- Joins the front and rear legs of a robot's table at the top, on one side, and supports the edge of the table top.
- Legs: inner faces 390 mm apart; each leg is 40 mm wide across the rail.
- Table top: its flat underside rests on the rail over the full length.
- Load: the shoulder drive's peak torque, 1,750 N m for this side. It arrives as 7.6 kN up and 7.6 kN down, 115 mm to either side of mid-length, and reverses.
- The outside must stay flush with the legs.
- Dusty indoor hall.
- 800 a year.

The rail has to carry a reversing couple between two legs and give the top a flat edge to sit on. A closed section does both, and it also resists twist when the top is loaded inboard of the rail.

I take S235 box section, 40 x 50 mm with a 4 mm wall. The 40 mm matches the legs, so both sides come flush. The 50 mm stands upright, where it gives bending strength.

The couple puts 1,750 / 0.39 = 4.5 kN on each end. At the load, 80 mm in, that is 359 N m, or about 44 MPa, far below the steel's yield of 235.

Square saw cuts at 390 mm are the only work. There are no holes, since the rail is welded to the legs and the top, and painted with the finished table.

CAD program (build123d, mm):

```python
"""Side rail, drawn standing on one end: z runs along its length from that end, and y is upright in the table."""

import math
from build123d import *

PITCH = {3: 0.5, 4: 0.7, 5: 0.8, 6: 1, 8: 1.25, 10: 1.5, 12: 1.75, 16: 2}
UP = (Align.CENTER, Align.CENTER, Align.MIN)
ORIGIN, FLIP = Location(), Rot(180, 0, 0)


def lifted(places, z):
    return [place * Pos(0, 0, z) for place in places]


REAM_STOCK, DRILL_POINT = 0.3, 0.3  # on the diameter; its length as a share of the drill
TABLE_W = 530
LEG = (40, 70)
RAIL = (40, 50)
TUBE_WALL, TUBE_R = 4, 6
SIDE_L = TABLE_W - 2 * LEG[1]


def rounded_corners(points):
    """A closed outline as (start, middle, end) of each edge; middle is None on a straight. A third number at a corner is its chamfer, or its radius if negative."""
    turns = []
    for before, point, after in zip(points[-1:] + points, points, points[1:] + points[:1]):
        at, size = Vector(*point[:2]), point[2] if len(point) > 2 else 0
        a, b = (Vector(*before[:2]) - at).normalized(), (Vector(*after[:2]) - at).normalized()
        half = math.radians(a.get_angle(b)) / 2
        back = size if size >= 0 else -size / math.tan(half)
        turns.append((at + a * back, at + (a + b).normalized() * (size - size / math.sin(half)) if size < 0 else None, at + b * back))
    edges = [edge for turn, following in zip(turns, turns[1:] + turns[:1]) for edge in (turn, (turn[2], None, following[0]))]
    return [edge for edge in edges if (edge[0] - edge[2]).length > 1e-6]


def outline(points):
    face = Face(Wire([Edge.make_three_point_arc(a, m, b) if m else Edge.make_line(a, b) for a, m, b in rounded_corners(points)]))
    return face if face.normal_at().Z > 0 else -face


def oblong(w, h, r=0):
    return outline([(i * w / 2, j * h / 2, -r) for i, j in ((1, 1), (-1, 1), (-1, -1), (1, -1))])


def pad(face, place, height, mode=Mode.ADD, taper=0):
    """Extrudes a sketch along the z of a place."""
    return extrude(face.moved(place), height, dir=Axis(place).direction, taper=taper, mode=mode)


def rod(places, d, z0, z1, mode=Mode.ADD):
    with Locations(*lifted(places, z0)):
        Cylinder(d / 2, z1 - z0, align=UP, mode=mode)


def thread_of(cut):
    return cut.d if isinstance(cut.d, tuple) else (cut.d, PITCH[cut.d])


def machine(*lists):
    """Cuts machined features into the part that is being built."""
    for cut in (cut for cuts in lists for cut in cuts):
        if cut.kind in ("face", "pocket"):
            for place in cut.places:
                pad(oblong(*cut.d), place, -cut.depth, Mode.SUBTRACT)
        elif cut.kind.startswith("tap"):
            d, pitch = thread_of(cut)
            rod(cut.places, d, -cut.depth - (cut.kind != "tap"), 1, Mode.SUBTRACT)
            if cut.kind == "tap":
                rod(cut.places, d - pitch, -cut.depth - 2 * pitch, 0, Mode.SUBTRACT)
        else:
            rod(cut.places, cut.d, -cut.depth, 0, Mode.SUBTRACT)
        if cut.point:
            drill = cut.d - REAM_STOCK
            with Locations(*(place * FLIP for place in lifted(cut.places, -cut.depth))):
                Cone(drill / 2, 0, DRILL_POINT * drill, align=UP, mode=Mode.SUBTRACT)
        if cut.lead:
            with Locations(*lifted(cut.places, -cut.lead)):
                Cone(cut.d / 2, cut.d / 2 + cut.lead, cut.lead, align=UP, mode=Mode.SUBTRACT)


size = RAIL
length = SIDE_L
cuts = ()
wall = TUBE_WALL

with BuildPart() as tube:
    pad(oblong(*size, TUBE_R), ORIGIN, length)
    pad(oblong(size[0] - 2 * wall, size[1] - 2 * wall, TUBE_R - wall), ORIGIN, length, Mode.SUBTRACT)
    machine(cuts)

result = tube.part
```
